The main spring of a fuse switch pushes against a guide bar, and this pin is the fixed point about which the bar swings 17.5 degrees to either side. Measured up from the inner face of the lower frame plate, the bar is 4 mm thick and centred at 39.5 mm, a nylon spacer with a 10.2 mm bore fills 42 to 62 mm, and the upper frame plate begins at 62 mm; both plates are 4 mm thick, and plates and bar are bored 10.15 mm. The assembled drive goes in through a window that reaches from −5.5 to 67.5 mm; the spring's 57 N/mm, compressed by 24 mm, load the pin with 1,370 N, and 3,000 pins are needed a year.

A 10 mm pin through both plates carries the bar as a beam. With supports at the middle of each plate, the moment is 1,370 × 41.5 × 24.5 / 66 = 21,100 N mm, which gives 215 MPa in the 10 mm section. Bright-drawn free-cutting steel yields at about 400 MPa, so nothing harder is needed, and it turns quickly.

The bar sits off centre, so the longer side has a shoulder 14 mm in diameter and 37.35 mm long. It supports the bar from below, with 0.15 mm of play, and stiffens the pin there. It is also too big for the plate's bore, so the pin cannot drop out. Upwards, the bar and the spacer hold it, and no clip or groove is needed.

The shoulder keeps the diameter of the 14 mm bar, so only the two ends are turned down. They stand 1 mm out of the plates. At 72 mm overall the pin still passes the 73 mm window.

The model, in OpenSCAD:

```openscad
// Anchor pin.

$fn = 96;

SIDE_Z = [113, 175];  // the inner faces of the side plates
SIDE_T = 4;
DRIVE_T = 4;
SPRING_Z = 152.5;
JOURNAL = 10;
SHOULDER = 14;
AXLE_Z = [SIDE_Z[0] - SIDE_T - 1, SIDE_Z[1] + SIDE_T + 1];
GUIDE_Z = [SPRING_Z - DRIVE_T / 2 - 0.15, SPRING_Z + DRIVE_T / 2 + 0.15];
CHAMFER = 0.5;

start = SIDE_Z[0];
end = GUIDE_Z[0];

// Round bar along z, chamfered at both ends
module chamfered_bar(d, z, c) {
    r = d / 2;
    rotate_extrude()
        polygon([
            [0, z[0]],
            [r - c, z[0]],
            [r, z[0] + c],
            [r, z[1] - c],
            [r - c, z[1]],
            [0, z[1]]
        ]);
}

union() {
    chamfered_bar(JOURNAL, AXLE_Z, CHAMFER);
    translate([0, 0, start])
        cylinder(d = SHOULDER, h = end - start);
}
```
